The right jaw of an air gripper carries a bolted finger and slides 7 mm outward. Sizes are for the shut jaw: H above the mounting face, X outward from the middle, Y from the centre plane.

- Guides: two rows of five 3 mm balls, pitch 3.7, at H 45.1, Y ±6.3, bearing at 45°. Row centre X 12.5; rows move half the jaw's way.
- Each ball cage has a tab 3 mm wide, H 47.4 to 48.8, reaching in to Y 4.7. The jaw keeps it in step within 0.2 mm.
- Drive: upright 4 mm pin, X 11.5, top H 42.3. It moves from Y 4.17 in front to 4.17 behind as the jaw opens, pushing with 126 N.
- Finger: 9 mm thick post, cross holes 5 mm (H 67.2) and 4 mm (H 59.7), X 17.5.
- Keep clear: M4 screw across at X 21.3, H 37.8; the pin's carrier, up to H 39.7 and out to X 16.
- Housing: channel 10 mm wide, with a recess for the foot to Y ±7.1, H 39.6 to 49.2, out to X 28.4. A bridge crosses above the foot from H 50.8, out to X 7.8.
- Static: 120 N upward, 5 N m any axis.
- 5,000 yearly, plus 5,000 opposite-hand.

The balls run directly on this part, so it must be hard, and a stainless 420 casting can be hardened and ground. The body is symmetrical about its centre plane, so one wax tool serves both hands and only the milled slot differs.

The pin moves 8.34 mm for 7 mm of jaw, which puts the slot at 50° to the travel. It is 4.03 mm wide. The sole beside it reaches 6.4 mm from the centre plane, because the pin's edge gets to 4.17 + 2 = 6.17 mm. The pin presses with 126 / cos 50° = 196 N over 1.9 mm of height, or 26 MPa.

The grooved foot is 20.5 mm long, which keeps the end balls' centres at least 0.9 mm inside it. A 6.9 mm notch on each side carries the cage's tab through 3.5 mm of relative travel. The post is 15 mm wide, and 5 N m across its thickness gives 37 MPa at the 5 mm hole. Below, the apron stops 0.4 mm short of the M4 screw.

CAD program (build123d, mm):

```python
"""Right jaw, shut. X is the brief's X, Y is the height H, and Z is the brief's Y, positive in front."""

from math import cos, radians, sin
from build123d import *

STROKE = 7  # of each jaw
SLOT_ANGLE = 50
RIGHT_HAND = 1
CORE_R = 0.3
EDGE_R = 0.5
SCREW_D = 4
SCREW_GAP = 0.4
HEAD_SCREW_X = 21.3
HEAD_SCREW_H = 37.8
POST_IN, POST_OUT, POST_THICK, POST_TOP, POST_ROOT_R, POST_EDGE_R = 10, 25, 9, 73, 3, 0.7
POST_X = (POST_IN + POST_OUT) / 2
FINGER_HOLES = ((5, 67.2), (4, 59.7))  # diameter, height
HOLE_CHAMFER = 0.3
FOOT_IN, FOOT_BOTTOM, FOOT_TOP, APRON_BOTTOM = 0.5, HEAD_SCREW_H + SCREW_D / 2 + SCREW_GAP, 50, 37.2
RAIL_OUT, RAIL_DEPTH, RAIL_TOP, SOLE_DEPTH, SOLE_TOP = 21, 5.7, 48.8, 6.4, 42.5
RAIL_X = (FOOT_IN + RAIL_OUT) / 2
SLOT_ROOF, SLOT_PLAY = 42.9, 0.03
BALL_D = 3
BALL_DEPTH = 6.3
BALL_H = 45.1
RACE_R, CONTACT_ANGLE = 0.53 * BALL_D, 45  # pointed-arch grooves: each ball bears at four points
PRELOAD = 0.002  # what a contact yields under the guides' preload
CAGE_WIDTH = 4.6
TAB_WIDTH = 3
TAB_PLAY = 0.2
NOTCH_LENGTH, NOTCH_FLOOR = TAB_WIDTH + STROKE / 2 + 2 * TAB_PLAY, BALL_H + CAGE_WIDTH / 2 - TAB_PLAY
PIN_D = 4
PIN_X = 11.5
SLOT_X, SLOT_WIDTH = PIN_X - STROKE / 2, PIN_D + SLOT_PLAY


def panel(x0, x1, h0, h1, radius=0):
    """A rectangle between two corners."""
    with BuildSketch() as sketch:
        with Locations(((x0 + x1) / 2, (h0 + h1) / 2)):
            Rectangle(x1 - x0, h1 - h0)
        if radius:
            fillet(sketch.vertices(), radius)
    return sketch.sketch


def raceway(stock=0):
    """The section of a ball groove that lies toward +X from the ball's centre: a pointed arch of two arcs."""
    offset, angle = RACE_R - BALL_D / 2 + PRELOAD, radians(CONTACT_ANGLE)
    with BuildSketch() as sketch:
        for side, mode in ((1, Mode.ADD), (-1, Mode.INTERSECT)):
            with Locations((-offset * cos(angle), side * offset * sin(angle))):
                Circle(RACE_R - stock, mode=mode)
    return sketch.sketch


def sharp_edges(part):
    """The edges at which two faces meet at an angle."""
    normals = {}
    for face in part.faces():
        for edge in face.edges():
            normals.setdefault(edge, []).append(face.normal_at(edge @ 0.5))
    return ShapeList(edge for edge, pair in normals.items() if pair[0].get_angle(pair[-1]) > 5)


def jaw_body(stock=0):
    """Post, foot and the two grooved rails with their notches; with stock in the grooves and on the sides, the casting of either jaw."""
    screw_room = SCREW_D / 2 + SCREW_GAP
    with BuildPart() as jaw:
        with BuildSketch() as side:
            # The apron closes the channel's end, and stops short of the M4 screw.
            Polygon((FOOT_IN, FOOT_BOTTOM), (HEAD_SCREW_X + screw_room, FOOT_BOTTOM), (HEAD_SCREW_X + screw_room, APRON_BOTTOM), (POST_OUT, APRON_BOTTOM),
                    (POST_OUT, POST_TOP), (POST_IN, POST_TOP), (POST_IN, FOOT_TOP), (FOOT_IN, FOOT_TOP), align=None)
            fillet(side.vertices().sort_by_distance((POST_IN, FOOT_TOP))[0], POST_ROOT_R)
            fillet(side.vertices().sort_by_distance((HEAD_SCREW_X + screw_room, FOOT_BOTTOM))[0], screw_room)
        extrude(amount=POST_THICK / 2 + stock, both=True)
        fillet([e for e in sharp_edges(jaw.part) if e.center().Y > RAIL_TOP and e.center().X > FOOT_IN + 1], POST_EDGE_R + stock)
        extrude(panel(FOOT_IN, RAIL_OUT, FOOT_BOTTOM, RAIL_TOP), RAIL_DEPTH + stock, both=True)
        extrude(panel(FOOT_IN, RAIL_OUT, FOOT_BOTTOM, SOLE_TOP), SOLE_DEPTH, both=True)
        with BuildSketch(Plane.ZY), Locations((0, BALL_H)), PolarLocations(BALL_DEPTH, 2), Locations(Rot(Z=180)):
            add(raceway(stock))
        extrude(amount=POST_OUT, both=True, mode=Mode.SUBTRACT)
        notch = panel(RAIL_X - NOTCH_LENGTH / 2, RAIL_X + NOTCH_LENGTH / 2, NOTCH_FLOOR, RAIL_TOP + CORE_R, CORE_R)
        for way in (1, -1):
            extrude(Plane.XY.offset(way * POST_THICK / 2) * notch, way * SOLE_DEPTH, mode=Mode.SUBTRACT)
    return jaw.part


hand = RIGHT_HAND

with BuildPart() as jaw:
    add(jaw_body())
    for diameter, height in FINGER_HOLES:
        with Locations((POST_X, height)):
            Hole(diameter / 2)
        chamfer(jaw.edges(Select.LAST).filter_by(GeomType.CIRCLE), HOLE_CHAMFER)
    with BuildSketch(Pos(SLOT_X, 0) * Rot(Y=90 - hand * SLOT_ANGLE)):
        add(panel(-SLOT_WIDTH / 2, SLOT_WIDTH / 2, FOOT_BOTTOM - 1, SLOT_ROOF, EDGE_R))
    extrude(amount=2 * RAIL_DEPTH, both=True, mode=Mode.SUBTRACT)

result = jaw.part
```
